Please design the floor of a drone's fuselage, 100 a year, for outdoor use. Origin: fuselage middle, nose toward −y, z = 0 on the floor's upper face.

- Two 6 mm bulkheads stand on it at y ±105, tapped M3 at x ±33 and ±68.
- Side plates lie against its edges at x ±94.5.
- A payload hangs from four silicone balls at (±40, ±75), which snap into 16 mm holes and are grooved for 2 mm sheet. A hard landing makes the load 120 N.
- A power plug takes M3 screws at (77, 7) and (77, 73).
- Two sockets with M10 barrels point down at (−78, 20) and (−78, 50).
- Leads run fore and aft in a band 44 mm wide, and need tying down at y −90 and 93.
- The nose cover's M3 screws come in sideways at x ±85, y −143, z 8.

The balls' groove settles the thickness: 2 mm. That is enough for the load. Half of 120 N acts 27 mm from each bulkhead, 1,620 N mm, and the section through the ball holes sees about 16 MPa.

Everything but the nose cover's screws lies in one plane, so I cut the floor from sheet by laser and bend up two tabs, 12 mm wide, for those screws. That saves separate brackets. I choose 5052-H32, because it takes a bend with an inside radius of one thickness, where 6061-T6 tends to crack. Ahead of the front bulkhead the sheet narrows to 156 mm, so that the tabs' outer faces come to x ±85. Each tab has a 4.2 mm hole for a clinch nut, since 2 mm is thin for an M3 thread.

Pairs of slots at x ±22.6 let cable ties pass round the leads. Anodising guards the sheet outdoors.

The part in CadQuery (millimetres):

```python
"""Floor. Here z = 0 lies on its underside, 2 mm below the brief's datum. FLOOR_Z, TAB_Z and TAB_TOP are heights above the ground that the drone stands on."""

import cadquery as cq

BAY_X = 94.5
BAY_Y = 102
FLOOR_Z = 470
FLOOR_T = 2
BULKHEAD_T = 6
FRAME_Y = BAY_Y + BULKHEAD_T
EDGE_Y = BAY_Y + BULKHEAD_T / 2
FLOOR_SCREW_X = (-68, -33, 33, 68)
TAB_X, TAB_Y, TAB_W, TAB_Z, TAB_TOP = 85, -143, 12, 478, 484
PAYLOAD_FEET = [(x, y) for x in (-40, 40) for y in (-75, 75)]
BALL_NECK = 16
OUTLETS, OUTLET_HOLE = [(-78, 50), (-78, 20)], 10.2  # for the payload's supply and data, clear of a payload 140 wide
TIE_X = 22
TIE_Y = (-90, 93)
TIE = (1.2, 3.6, (4.6, 6.2, 6.4))
TIE_SLOT = (2.4, 5)
SKIN_X = 100
PLUG_AT = (77, 40)
PLUG_HOLES = 33
CLEAR = {2.5: 2.9, 3: 3.4, 4: 4.5}
CLINCH_D = 4.2
SIDES = (1, -1)


def across(y):
    """Workplane for (x, z) sections at y; its normal points to -y."""
    return cq.Workplane("XZ", origin=(0, y, 0))


def flange(plane, reach, top, length, t):
    """Section of a 90 degree flange on a sheet whose underside is at 0: its outside at reach, its end at top. The inside radius is t."""
    return (
        plane.moveTo(reach - length, 0)
        .lineTo(reach - 2 * t, 0)
        .tangentArcPoint((reach, 2 * t), relative=False)
        .lineTo(reach, top)
        .lineTo(reach - t, top)
        .lineTo(reach - t, 2 * t)
        .tangentArcPoint((reach - 2 * t, t), relative=False)
        .lineTo(reach - length, t)
        .close()
    )


FLOOR_HOLES = ([(x, s * EDGE_Y, CLEAR[3]) for x in FLOOR_SCREW_X for s in SIDES] + [(x, y, BALL_NECK) for x, y in PAYLOAD_FEET] + [(x, y, OUTLET_HOLE) for x, y in OUTLETS]
               + [(PLUG_AT[0], PLUG_AT[1] + s * PLUG_HOLES, CLEAR[3]) for s in SIDES])
FLOOR_HALF = [(BAY_X, FRAME_Y), (BAY_X, -FRAME_Y), (TAB_X - 7, -FRAME_Y - 10), (TAB_X - 7, TAB_Y - TAB_W / 2)]


def floor_outline():
    plan = cq.Workplane("XY").polyline([(-x, y) for x, y in FLOOR_HALF] + FLOOR_HALF[::-1]).close()
    for x, y, d in FLOOR_HOLES:
        plan = plan.moveTo(x, y).circle(d / 2)
    return (
        plan.pushPoints([(s * (TIE_X + TIE[0] / 2), y) for s in SIDES for y in TIE_Y])
        .slot2D(TIE_SLOT[1] + TIE_SLOT[0] / 2, TIE_SLOT[0], 90)
    )


floor = floor_outline().extrude(FLOOR_T)
tab = flange(across(TAB_Y), TAB_X, TAB_TOP - FLOOR_Z + FLOOR_T, 8, FLOOR_T).extrude(TAB_W / 2, both=True)
clinch_holes = (
    cq.Workplane("YZ", origin=(0, TAB_Y, TAB_Z - FLOOR_Z + FLOOR_T))
    .circle(CLINCH_D / 2)
    .extrude(SKIN_X, both=True)
)

result = floor.union(tab).union(tab.mirror("YZ")).cut(clinch_holes)
```
